Two closures meet in this ring, one from each side. It sits in the web that divides the valve's body, and must come out downwards for service through a 98 mm opening. The datum is the web's underside.

- Web: 72 mm bore, 16 thick, four M4 tapped holes on 82 mm.
- From above, a regulator lip, 63 to 64.9 mm in diameter, stops at +18.4. It closes on a bonded EPDM facing, 60 × 68 × 3 mm, squeezed by 0.6.
- From below, a plug with a 45° face seals metal to metal; its 62 mm diameter stops at -4.

Pressure is always higher below, by up to 350 kPa. Water from -5 to 105 °C flows up through the ring at 15 m³/h, and no leak may pass round it. Quantity: 1,500 a year.

Water pushes the ring up against the web, so a flange underneath takes that load. The four M4 screws hold the ring in place, and carry the push of the regulator lip, which presses it down off the web when it shuts. The flange is 96 mm across and 4 thick, which passes the 98 mm opening.

It is turned from brass tube. Spigot, bore and rebate are cut in one chucking, so the rubber seat runs true to the fit. The bore is 60 mm, and a 1 mm chamfer at 45° on its lower edge makes the metal seat, from 60 to 62 mm.

The spigot is 71.9 mm in the 72 mm bore, with an O-ring centred 6 above the flange. It rises to +19, where a rebate 68 mm wide and 3 deep holds the rubber; its outer rim keeps a wall of 1.95 mm.

CAD program (FreeCAD, mm):

```python
"""Seat ring. Screwed up to the web, so that it comes out when the soft seat is worn."""

import math

import FreeCAD as App
import Part
from FreeCAD import Vector

PLAY = 0.1  # off the shaft of a sliding or sealed fit
SQUEEZED = 2
GROOVE_W = 3.3
SEAT_D = 72
SEAT_PCD = 82
GUIDE_SCREWS = 4
GUIDE_HOLE = 4.5
SEAT_BORE = 60
SEAT_FLANGE_D = 96
SEAT_H = 19
SEAT_SEAL_AT = 6
FLANGE_H = 4
SOFT_D = 68
SOFT_T = 3
SEAT_CHAMFER = 1
FLANGE_CHAMFER = 0.5
TOP_CHAMFER = 0.8


def section(*corners):
    """The half section of a round piece, from corners (diameter, height)."""
    points = [Vector(d / 2, 0, z) for d, z in corners]
    return Part.Face(Part.makePolygon(points + points[:1]))


def groove(inner, outer, z, width):
    base = Vector(0, 0, z)
    return Part.makeCylinder(outer / 2, width, base).cut(Part.makeCylinder(inner / 2, width, base))


def seal_groove(bore, z):
    return groove(bore - 2 * SQUEEZED, bore + 1, z - GROOVE_W / 2, GROOVE_W)


seat = section(
    (SEAT_BORE + 2 * SEAT_CHAMFER, -FLANGE_H),
    (SEAT_FLANGE_D - 2 * FLANGE_CHAMFER, -FLANGE_H),
    (SEAT_FLANGE_D, -FLANGE_H + FLANGE_CHAMFER),
    (SEAT_FLANGE_D, 0),
    (SEAT_D - PLAY, 0),
    (SEAT_D - PLAY, SEAT_H - TOP_CHAMFER),
    (SEAT_D - PLAY - 2 * TOP_CHAMFER, SEAT_H),
    (SOFT_D, SEAT_H),
    (SOFT_D, SEAT_H - SOFT_T),
    (SEAT_BORE, SEAT_H - SOFT_T),
    (SEAT_BORE, -FLANGE_H + SEAT_CHAMFER),
).revolve(Vector(0, 0, 0), Vector(0, 0, 1), 360)

seat = seat.cut(seal_groove(SEAT_D, SEAT_SEAL_AT))

screw_holes = []
for i in range(GUIDE_SCREWS):
    angle = math.radians(45 + i * 360 / GUIDE_SCREWS)
    at = Vector(SEAT_PCD / 2 * math.cos(angle), SEAT_PCD / 2 * math.sin(angle), -FLANGE_H - 1)
    screw_holes.append(Part.makeCylinder(GUIDE_HOLE / 2, FLANGE_H + 2, at))
seat = seat.cut(Part.makeCompound(screw_holes))

result = seat
Part.show(result)
```
